- Closes the back of a robotic hand's wrist and holds its only cable socket.
- Origin at the centre of the arm's face; y to the back, z to the fingertips (mm).
- Wrist neck: 40 mm across; the flange below it ends at z 7.8.
- Palm cover: meets this part on a line from y 0 at z 7, through y 7 at z 24, to y 15 at z 50.
- Back shell: its lower edge runs from y 16.2, z 48 through y 18.3, z 34 to y 22.3, z 28.4 and out at z 27.
- Palm frame: back face y 11.5. Two 2.2 mm thread-forming screws come through it at x ±20.5, z 20.2, with points at y 19.
- Socket: axis x 0, z 18.5, facing back; 9 mm thread, 11.5 mm flange, nut 2 mm thick and 11 mm across flats.
- Must bear a plug pushed and pulled by hand.
- Outer face no farther back than y 28.
- 800 a year.

A curved cover with a socket panel and screw bosses suits one PC-ABS moulding, and the colour needs no paint. It draws straight along y with 1.2° of draft on its outside, and the wall is 1.6 mm.

Pushing and pulling the plug loads one spot, so the wall there grows to a flat panel 2.6 mm thick with a 9.2 mm hole. The inside is flat over 13.5 mm, enough for the nut's corners.

Two bosses, 4.4 mm across, reach inward to y 11.5 and stand on the frame. Tightening the screws then presses boss on metal and doesn't bend the cover. Their 1.9 mm cores are 8.3 mm deep, and the screws reach 7.5 mm into them, points included.

The lower opening clears the neck by 0.2 mm all round, and the upper edge stays 0.1 mm off the back shell, so neither neighbour forces the cover out of place.

The model, in FreeCAD:

```python
"""Wrist cover."""

import math
import FreeCAD as App
import Part
from FreeCAD import Vector

SIDE_PLAY = 0.1  # between the cover's upper edge and the back shell
DRAFT = 1.2
NECK_D = 40
SOCKET_SHIELD = 7  # half width of the raised face that runs from the socket to the cover's foot
SOCKET_Z, SOCKET_THREAD, SOCKET_FLANGE, SOCKET_SEAT, SOCKET_PANEL = 18.5, 9, 11.5, 25.4, 2.6
PALM_ROWS = [
    (7, 26.5, 0, -23.5, 23.5, 25, 22, 25, 22),
    (9.5, 28.4, 0.5, -25, 25, 27, 24, 26, 23),
    (14, 30, 2, -25, 25, 28, 25, 27, 21),
    (19, 32.8, 4.5, -25, 25, 30, 26, 28, 19),
    (24, 35, 7, -24.5, 25, 31, 26, 28, 16),
    (32, 36.7, 11, -23.5, 26.3, 31, 24, 23, 14),
    (41, 38.3, 14, -20.5, 27.5, 30, 20, 17, 12),
    (50, 39.6, 15, -14.5, 27.5, 22, 13, 14, 11),
    (58, 40.4, 15, -10.3, 27.5, 11, 8, 14, 11),
    (65, 41, 15, -9.3, 27.5, 6.5, 6.5, 14, 11),
    (85, 41, 15, -9.3, 27.5, 6.5, 6.5, 14, 11),
    (109, 41, 15, -9.3, 27.5, 6.5, 6.5, 14, 11),
]
COVER_WALL = 1.6
COVER_FOOT = 8
PARTING_Y = PALM_ROWS[-1][2]
SHELL_HEEL = 48
SHELL_FOOT = [(16.2, SHELL_HEEL), (16.5, 41, 30), (18.3, 34, 14), (22.3, 28.4, 5), (40, 27)]  # its lower edge (y, z)
WRIST_BOSSES = [(20.5, 20.2), (-20.5, 20.2)]
BOSS_D = 4.4
BOSS_PILOT = 1.9
BOSS_CORE = 8.3
FRAME_BACK = 11.5
BACKWARD = Vector(0, 1, 0)


def rounded(corners, grow=0):
    """A side face through corners (y, z) or (y, z, radius), anticlockwise, moved outward by grow."""
    points, ends, edges = [Vector(0, c[0], c[1]) for c in corners], [], []
    for k, corner in enumerate(corners):
        come = (points[k] - points[k - 1]).normalize()
        go = (points[(k + 1) % len(points)] - points[k]).normalize()
        bend = math.atan2(come.cross(go).x, come.dot(go))
        tip = points[k] + (come + go).normalize().cross(Vector(1, 0, 0)) * (grow / math.cos(bend / 2))
        if len(corner) > 2:
            radius = corner[2] + grow * math.copysign(1, bend)
            leg = radius * abs(math.tan(bend / 2))
            middle = tip + (go - come).normalize() * (radius * (1 / math.cos(bend / 2) - 1))
            ends.append((tip - come * leg, middle, tip + go * leg))
        else:
            ends.append((tip, None, tip))
    for k, (start, middle, end) in enumerate(ends):
        edges.append(Part.LineSegment(ends[k - 1][2], start).toShape())
        if middle is not None:
            edges.append(Part.Arc(start, middle, end).toShape())
    return Part.Face(Part.Wire(edges))


def through(face, width=100):
    """A side outline (y, z), drawn through along x."""
    return face.translated(Vector(-width / 2, 0, 0)).extrude(Vector(width, 0, 0))


def drafted(top, y0, y1, grow=0, angle=DRAFT):
    """The cover's outline (x, z) at y0, from its foot to top, that narrows toward y1."""
    loss = abs(y1 - y0) * math.tan(math.radians(angle))
    wires = []
    for y, g in ((y0, grow), (y1, grow - loss)):
        x, low, high = 46 + g, COVER_FOOT - g, top + g
        wires.append(Part.makePolygon([Vector(-x, y, low), Vector(x, y, low), Vector(x, y, high), Vector(-x, y, high), Vector(-x, y, low)]))
    return Part.makeLoft(wires, True, True)


def section(z, half, mid, front, back, fx, fy, bx, by, draft):
    """A cross-section that is widest at y = mid, with an oval corner to each face."""
    edges = []
    for face, rx, ry in ((front, fx, fy), (back, bx, by)):
        depth, way = abs(face - mid), math.copysign(1, face - mid)
        lean = depth * math.tan(math.radians(draft))
        rx, ry = min(rx, 0.92 * (half - lean)), min(ry, 0.92 * depth)
        corner = [(half - rx + 1.026 * rx * math.cos(a), depth - ry + 1.026 * ry * math.sin(a)) for a in (math.pi / 8, math.pi / 4, 3 * math.pi / 8)]
        quarter = [(half, 0), (half, 0.5 * (depth - ry)), (half, depth - ry), *corner, (half - rx, depth), (0.75 * (half - rx), depth)]
        quarter = [(x - lean * y / depth, y) for x, y in quarter]
        poles = quarter + [(0, depth)] + [(-x, y) for x, y in reversed(quarter)]
        curve = Part.BSplineCurve()
        curve.buildFromPolesMultsKnots([Vector(x, mid + way * y, z) for x, y in poles], [4] + [1] * 13 + [4], [float(i) for i in range(15)], False, 3)
        edges.append(curve.toShape())
    return Part.Wire(edges)


def even(rows, count):
    """Rows at even steps, on curves that pass through the given rows without overshooting."""
    steps = [math.hypot(b[0] - a[0], max(abs(b[i] - a[i]) for i in (1, 3, 4))) for a, b in zip(rows, rows[1:])]
    rates = [[(v - u) / h for u, v in zip(a, b)] for a, b, h in zip(rows, rows[1:], steps)]
    slopes = [rates[0], *([2 * p * q / (p + q) if p * q > 0 else 0 for p, q in zip(a, b)] for a, b in zip(rates, rates[1:])), rates[-1]]
    marks, out = [0], []
    for step in steps:
        marks.append(marks[-1] + step)
    for i in range(count):
        s = marks[-1] * i / (count - 1)
        k = max(j for j in range(len(steps)) if marks[j] <= s)
        t, h = (s - marks[k]) / steps[k], steps[k]
        out.append([(1 + 2 * t) * (1 - t) ** 2 * a + t * (1 - t) ** 2 * h * p + t * t * (3 - 2 * t) * b + t * t * (t - 1) * h * q
                    for a, b, p, q in zip(rows[k], rows[k + 1], slopes[k], slopes[k + 1])])
    return out


def skin(rows, count, grow=0, shift=0, draft=DRAFT):
    """A smooth solid along z. grow thickens it all round, shift moves its widest line in y."""
    rows, wires = even(rows, count), []
    for k, (z, half, mid, front, back, *corners) in enumerate(rows):
        below, above = rows[max(k - 1, 0)], rows[min(k + 1, count - 1)]
        step = [grow * math.hypot(1, (above[i] - below[i]) / (above[0] - below[0])) for i in (1, 3, 4)]
        wires.append(section(z, half + step[0], mid + shift, front - step[1], back + step[2], *(r + grow for r in corners), draft))
    return Part.makeLoft(wires, True, False, False, 8)


def palm_skin(grow, shift):
    return skin(PALM_ROWS, 28, grow, shift)


def back_side():
    """All that lies on the back's side of the covers' parting."""
    line = [(row[2], row[0]) for row in PALM_ROWS[:8]]
    corners = [(0, -30), *line, (PARTING_Y, 150), (80, 150), (80, -30)]
    return through(rounded(corners[::-1]), 180)


def neck_opening():
    """The covers close round the wrist base."""
    return Part.makeCylinder(NECK_D / 2 + 0.2, 8, Vector(0, 0, COVER_FOOT - 5))


def screw_bosses(spots):
    """Bosses that stand on the frame's back, cored for thread-forming screws."""
    lean = math.tan(math.radians(0.6))
    bosses = []
    for x, z in spots:
        base = Vector(x, FRAME_BACK, z)
        boss = Part.makeCone(BOSS_D / 2, BOSS_D / 2 + 16 * lean, 16, base, BACKWARD)
        core = Part.makeCone(BOSS_PILOT / 2, BOSS_PILOT / 2 - BOSS_CORE * lean, BOSS_CORE, base, BACKWARD)
        bosses.append(boss.cut(core))
    return bosses


def shield_outline(y, grow, foot):
    """The edge of the socket's raised face at y: a flat foot and an arc round the socket."""
    half, low = SOCKET_SHIELD + grow, COVER_FOOT + foot
    radius = SOCKET_FLANGE / 2 + 0.8 + grow
    rise = SOCKET_Z - low
    out = math.atan2(rise, -half) - math.asin(radius / math.hypot(half, rise)) - math.pi / 2
    x, z = radius * math.cos(out), SOCKET_Z + radius * math.sin(out)
    left, right = Vector(-half, y, low), Vector(half, y, low)
    return Part.Wire([
        Part.LineSegment(left, right).toShape(),
        Part.LineSegment(right, Vector(x, y, z)).toShape(),
        Part.Arc(Vector(x, y, z), Vector(0, y, SOCKET_Z + radius), Vector(-x, y, z)).toShape(),
        Part.LineSegment(Vector(-x, y, z), left).toShape(),
    ])


def wrist_cover_forms():
    outside = drafted(56, -3, 28, grow=0.1).common(palm_skin(0, -2))
    outside = outside.cut(through(rounded([(0, SHELL_HEEL + 0.4), *SHELL_FOOT, (40, 70), (0, 70)], SIDE_PLAY)))
    shield = [shield_outline(y, grow, foot) for y, grow, foot in ((SOCKET_SEAT, 0, 0.6), (SOCKET_SEAT - SOCKET_PANEL - 0.5, 1.5, 0.5))]
    outside = outside.fuse(Part.makeLoft(shield, True, True))

    room = drafted(60, -5, 28, grow=-COVER_WALL).common(palm_skin(-COVER_WALL, -3))
    room = room.fuse(neck_opening())
    for boss in screw_bosses(WRIST_BOSSES):
        room = room.cut(boss)
    # flat for the socket's nut
    nut = Vector(0, SOCKET_SEAT - SOCKET_PANEL, SOCKET_Z)
    room = room.cut(Part.makeCylinder(SOCKET_FLANGE / 2 + 1.2, 2, nut, BACKWARD))
    room = room.fuse(Part.makeCylinder(SOCKET_FLANGE / 2 + 1, 2, nut - BACKWARD * 2, BACKWARD))
    room = room.fuse(Part.makeCylinder(SOCKET_THREAD / 2 + 0.1, SOCKET_PANEL + 1, nut, BACKWARD))
    return outside, room


outside, room = wrist_cover_forms()
cover = outside.cut(room).common(back_side())

result = cover.removeSplitter()
Part.show(result)
```
